This piece hangs a 70 mm disc magnet, magnetised across its diameter, under the gear that turns it in a gripper: 7 N m in use, 15 N m at peak, up to 150 °C, 600 a year. Taking z = 0 at the magnet's top face, the magnet has two opposite grooves 8.1 wide and 4.5 deep, open at the rim, their round inner ends centred at radius 28, and an M6 screw that rises 8.8 mm through its centre. The gear's underside is at z = 8.2, with a socket 20 x 12 mm (corners R3, 10 deep) in line with the grooves and an M6 screw that enters from above by 6.5 mm; the bore round it all is 71 mm, and a fixed plate with a 35 mm hole begins at z = 7.2.

A magnetic hub would short the magnet's poles, so this is stainless 303, turned, then milled.

The disc is 69 x 6 mm, 1.0 mm clear of the bore and 1.2 mm below the plate. A 24 mm boss passes through the plate's hole up to the gear.

The stem above it is 19.9 x 11.9 mm, 0.05 mm a side smaller than the socket, and 9.5 mm high. It stops 0.5 mm short of the socket's floor, so the boss seats on the gear when the screw draws it up. At 15 N m the stem sees about 22 MPa, before allowing for its hole.

Two dogs, 8 wide and 4 high, centre and turn the magnet. At a mean radius of 29 mm each takes about 260 N at peak.

One M6 thread runs right through, 17.7 mm. The two screws use 15.3 mm of it and don't meet. A lifting rod fits its upper end.

The model, in OpenSCAD:

```openscad
/* Hub. Non-magnetic. Two dogs centre and turn the rotor magnet; one screw holds the magnet to it, another draws it up into the pinion.
The upper end of the thread also takes the jack's rod, by which the rotor is let down into its bore or drawn out. */

$fn = 192;
eps = 0.01;

LEAD = 0.5;  // lead-in chamfers
BREAK = 0.3;  // broken edges
PLAY = 0.05;  // a side, between the stem and its socket
SHOE_H = 10;
BLOCK_H = 52.5;
BLOCK_Z = SHOE_H;
LEDGE_TOP = 2.5;
MAGNET_D = 70;
MAGNET_H = 21.5;
FOOT_H = 1.2;
SEPARATOR_T = 0.5;
ROTOR_GAP = 0.5;
DOG_R = 28;
DOG_W = 8;
DOG_H = 4;
FIXED_Z = BLOCK_Z + LEDGE_TOP - FOOT_H;
ROTOR_Z = FIXED_Z + MAGNET_H + SEPARATOR_T + ROTOR_GAP;
HUB_Z = ROTOR_Z + MAGNET_H;
DRIVE_Z = BLOCK_Z + BLOCK_H;
PINION_Z = DRIVE_Z + 1;
SOCKET_L = 20;
SOCKET_R = 3;
HUB_SOCKET_W = 12;
STEM_L = 9.5;
STEM_LEAD = 1;
HUB_D = 69;
HUB_T = 6;
HUB_BOSS_D = 24;
HUB_BOSS_H = PINION_Z - HUB_Z;

top = HUB_BOSS_H + STEM_L;

// A round piece from its outline (diameter, z), revolved about z.
module round_piece(points)
    rotate_extrude()
        polygon([for (p = points) [p[0] / 2, p[1]]]);

// Open to the rim, the first at +x; inner_r is the centre of the round end.
// The lower edges are chamfered.
module rim_bars(inner_r, width, height, count)
    for (i = [0 : count - 1])
        rotate([0, 0, i * 360 / count])
            hull()
                for (x = [inner_r, inner_r + MAGNET_D / 4])
                    translate([x, 0, 0]) {
                        cylinder(h = LEAD, d1 = width - 2 * LEAD, d2 = width);
                        translate([0, 0, LEAD])
                            cylinder(h = height - LEAD, d = width);
                    }

// A socket in the pinion, or with play the stem that sits in it.
module socket_outline(width, side_play = 0, end_play = 0)
    offset(r = SOCKET_R)
        square([SOCKET_L - 2 * end_play - 2 * SOCKET_R,
                width - 2 * side_play - 2 * SOCKET_R], center = true);

module hub_stem()
    socket_outline(HUB_SOCKET_W, PLAY, PLAY);

// The flange and boss, with the dogs below z = 0.
module body()
    intersection() {
        round_piece([
            [0, -DOG_H],
            [HUB_D - 2 * LEAD, -DOG_H],
            [HUB_D, -DOG_H + LEAD],
            [HUB_D, HUB_T - LEAD],
            [HUB_D - 2 * LEAD, HUB_T],
            [HUB_BOSS_D, HUB_T],
            [HUB_BOSS_D, HUB_BOSS_H],
            [0, HUB_BOSS_H]
        ]);
        union() {
            cylinder(h = HUB_BOSS_H + 1, d = HUB_D + 2);
            translate([0, 0, -DOG_H])
                rim_bars(DOG_R, DOG_W, DOG_H + 1, 2);
        }
    }

module stem()
    translate([0, 0, HUB_BOSS_H - eps])
        hull() {
            linear_extrude(STEM_L - STEM_LEAD + eps)
                hub_stem();
            linear_extrude(STEM_L + eps)
                offset(delta = -STEM_LEAD)
                    hub_stem();
        }

difference() {
    union() {
        body();
        stem();
    }
    round_piece([
        [0, -eps],
        [6 + 2 * BREAK, -eps],
        [6 + 2 * BREAK, 0],
        [6, BREAK],
        [6, top - BREAK],
        [6 + 2 * BREAK, top],
        [6 + 2 * BREAK, top + eps],
        [0, top + eps]
    ]);
}
```
